An induction heater's cabinet, 200 mm wide, 430 deep and 375 high, is lifted by one handle on its top, and needs a cover for top and both sides that meets IP20 and passes on the cabinet's 160 N. Measured from the front lower edge (y to the rear, z up), the frame is 197.4 mm wide and 374 high, and has M5 threads on each side at y 19.5 and 421.5, z 27.5, 186 and 344.5, and at z 8.5, y 45, 220 and 395. The handle's M6 screws cross the top's middle line at y 93 and 337, each with a 194 mm steel channel across the cabinet beneath it, and a fan in the back needs air through both sides between y 75 and 180, z 30 and 180; 1,000 a year go to dry workshops.

Top and sides are one U of 1 mm DC01 steel, punched, bent and powder coated, so no seam has to carry the lift.

Each upper corner has two 45 degree bends with a 1.2 mm flat between them. In a single 90 degree stroke the far side, 375 mm long on a 200 mm top, would swing into the press brake's ram.

The cover is 198 mm wide inside, 0.3 mm more than the frame on each side, and its screw holes are 6 mm for M5. Both leave room for paint and for scatter in the bends.

Each handle screw pulls with 160 / 2 = 80 N. In the middle of a 1 mm top that would raise a bulge, but the channels press on the sheet out to its sides. The top therefore needs only two 6.6 mm holes.

Air enters through 18 louvres a side, 100 mm long and 8.25 mm apart. They are pressed inward, which keeps the cabinet 200 mm wide, and their 2 mm gaps admit no finger.

CAD program (CadQuery, mm):

```python
"""Cabinet cover."""

import math
import cadquery as cq

LOUVRE_L, LOUVRE_W, LOUVRE_H, LOUVRE_PITCH = 100, 5.8, 3, 8.25
COVER_T = 1
SCREW_IN = 8.5
WIDE_HOLE = 6
COVER_FACET = 1.2  # the flat between the two bends of 45 degrees in each corner of a cover, which keep its far side off the brake's ram
CLEAR = {3: 3.4, 4: 4.5, 5: 5.5, 6: 6.6, 8: 9}
CAB_W = 200
CAB_D = 430
CAB_H = 375
CAB_RECESS = 11
CAB_SCREW_Z = (27.5, 186, 344.5)
CAB_SKIRT_Y = (45, 220, 395)
CAB_LOUVRE_Y, CAB_LOUVRE_TOP, CAB_LOUVRES = 127.5, 178.5, 18
HANDLE_SCREWS = 244


def column(spot, apart):
    return [(spot[0], spot[1] + way * apart / 2) for way in (-1, 1)]


def louvres(x, spots):
    """Wedges for louvres at (y, z) spots on both side walls, from the planes at x and -x inward."""
    l, w, h = LOUVRE_L / 2, LOUVRE_W, LOUVRE_H
    ends = cq.Workplane("XY").polyline([(0, -l), (0, l), (-h, l - h), (-h, h - l)]).close().extrude(-w)
    hood = cq.Workplane("XZ").polyline([(0, 0), (0, -w), (-h, 0)]).close().extrude(l, both=True).intersect(ends)
    pair = hood.translate((x, 0, 0)).mirror("YZ", union=True).val()
    return (
        cq.Workplane("XY")
        .pushPoints([(0, y, z) for y, z in spots])
        .eachpoint(lambda place: pair.moved(place), True)
    )


CAB_FRONT_SPOTS = [(CAB_RECESS + SCREW_IN, z) for z in CAB_SCREW_Z]
CAB_REAR_SPOTS = [(CAB_D - SCREW_IN, z) for z in CAB_SCREW_Z]
CAB_SKIRT_SPOTS = [(y, SCREW_IN) for y in CAB_SKIRT_Y]
CAB_COVER_SCREWS = CAB_FRONT_SPOTS + CAB_REAR_SPOTS + CAB_SKIRT_SPOTS
CAB_VENTS = [(CAB_LOUVRE_Y, CAB_LOUVRE_TOP - k * LOUVRE_PITCH) for k in range(CAB_LOUVRES)]
HANDLE_SPOTS = column((0, CAB_D / 2), HANDLE_SCREWS)


def skin(w, d, h, r):
    """A block with two bends of radius r in each upper corner."""
    x, cut = w / 2, (COVER_FACET + 2 * r * math.tan(math.radians(22.5))) / math.sqrt(2)
    return (
        cq.Workplane("XZ")
        .polyline([(x, 0), (x, h - cut), (x - cut, h), (cut - x, h), (-x, h - cut), (-x, 0)])
        .close()
        .extrude(-d)
        .edges("|Y")
        .edges("not <Z")
        .fillet(r)
    )


def u_cover(w, d, h, screws, vents):
    inside = skin(w - 2 * COVER_T, d, h - COVER_T, COVER_T)
    holes = cq.Workplane("YZ").pushPoints(screws).circle(WIDE_HOLE / 2).extrude(w / 2, both=True)
    return (
        skin(w, d, h, 2 * COVER_T)
        .cut(inside)
        .cut(holes)
        # Louvres cut along their upper edge and pressed inward
        .union(louvres(w / 2 - COVER_T, vents))
        .cut(louvres(w / 2, vents))
    )


handle_holes = (
    cq.Workplane("XY", origin=(0, 0, CAB_H - COVER_T))
    .pushPoints(HANDLE_SPOTS)
    .circle(CLEAR[6] / 2)
    .extrude(COVER_T)
)
cover = u_cover(CAB_W, CAB_D, CAB_H, CAB_COVER_SCREWS, CAB_VENTS).cut(handle_holes)

result = cover
```
